This part is the hinge axis on which a folding scooter's neck swings 84 degrees between two fixed cheeks. Measure from the mid-plane between them. The neck is hollow: on each side a wall reaches from 9.5 to 14 mm and is bored 10.0 mm. Plastic discs, 1.4 mm thick and bored 10.3 mm, lie in the 1.5 mm gaps beside it. The cheeks start at 15.5 mm, are bored 10.0 mm too, and end in flat seats at 26 mm. Each seat is the floor of a round recess 15 mm across and 2 mm deep.

The part goes in from the left. From the right, our standard screw closes it: M6 x 1, 12 mm long, with a plain 6 mm neck for the first millimetre under its 14 mm head. Tightening that screw hard must not squeeze the cheeks onto the neck.

A pull on the handlebar loads the neck with up to 8.4 kN across the axis, half to each cheek. Play shows at the bar, so keep it small. Rain and grit reach the joint. We need 50,000 a year.

The screw has to bottom on something other than the cheeks, so I make a sleeve bolt whose shank is exactly as long as the seats are apart, 52 mm. The screw's head lands on its end and the neck stays free: with its discs it takes 28 + 2 × 1.4 = 30.8 mm of the 31 mm between the cheeks. The shank must be held to 52.0 to 52.1 mm, so that those 0.2 mm are left for the cheeks' own tolerance.

The shank is ground to 9.954 mm, and 8 µm of zinc all round brings it to 9.97 mm, which leaves 0.03 mm of play in the bores. The right-hand shear plane crosses the tapped length, where about 50 mm² of steel is left round the M6 thread: 4.2 kN / 50 = 84 MPa. That is low for 23MnB4 bolt steel hardened to class 10.9. Bending asks more of it. From the middle of a neck wall, at 11.75 mm, to the middle of a cheek's bore, at 20.75 mm, the lever is 9 mm: 4.2 kN x 9 mm = 37.8 Nm. On the tapped section's 84 mm³ that makes 450 MPa, still under half of the 940 MPa at which class 10.9 yields.

Cold heading suits the plain shank and the 14 mm head, which fits the recess and has a 5 mm hexagon socket. The mouth is opened to 6.2 mm for 2 mm, because the screw's plain neck wouldn't enter a thread. The thread runs to 14 mm, so the 12 mm screw can't jam at its bottom. Zinc plating keeps rust off.

The part in CadQuery (millimetres):

```python
"""Pivot bolt. z = 0 is the left cheek's seat, 26 mm from the mid-plane; z runs to the left, out through the head."""

import math

import cadquery as cq

BOLT_HEAD_D, BOLT_HEAD_H, BOLT_KEY, BOLT_SOCKET, AXLE_SCREW_L = 14, 4, 5, 2.6, 12
RELIEF_D, RELIEF_L = 6.2, 2  # the sleeve bolt's mouth takes the plain neck of its screw
CHEEK_Y = 15.5
PIVOT_D = 10
PIVOT_SEAT_T = 10.5
TAP_D, DRILL_D = 6, 5
TIP = 0.6  # height of a drill's tip over its radius


def turned(*points):
    """A solid about z from its (r, z) outline."""
    return cq.Workplane("XZ").polyline(points).close().revolve(360, (0, 0, 0), (0, 1, 0))


def button_head(d, height):
    return [(d / 2, 0), (d / 2, 0.2 * height), (0.43 * d, 0.6 * height), (0.29 * d, height), (0, height)]


def bolt_outline(d, length):
    return [(0, -length), (d / 2 - 0.3, -length), (d / 2, 0.3 - length), (d / 2, 0), *button_head(BOLT_HEAD_D, BOLT_HEAD_H)]


def bolt_hole(length):
    """The (r, z) outline of the relief, the thread and its tapping drill."""
    relief_r, tap_r, drill_r = RELIEF_D / 2, TAP_D / 2, DRILL_D / 2
    relief_end = RELIEF_L - length
    tap_end = AXLE_SCREW_L + 2 - length
    drill_end = AXLE_SCREW_L + 5 - length
    return [
        (0, -length),
        (relief_r, -length),
        (relief_r, relief_end),
        (tap_r, relief_end + TIP * (relief_r - tap_r)),
        (tap_r, tap_end),
        (drill_r, tap_end),
        (drill_r, drill_end),
        (0, drill_end + TIP * drill_r),
    ]


PIVOT_BOLT = 2 * (CHEEK_Y + PIVOT_SEAT_T)
BOLT_PLAY = 0.03
length = PIVOT_BOLT
d = PIVOT_D

socket = (
    cq.Workplane("XY", origin=(0, 0, BOLT_HEAD_H))
    .polygon(6, BOLT_KEY / math.cos(math.pi / 6))
    .extrude(-BOLT_SOCKET)
)

result = (
    turned(*bolt_outline(d - BOLT_PLAY, length))
    .cut(socket)
    .cut(turned(*bolt_hole(length)))
)
```
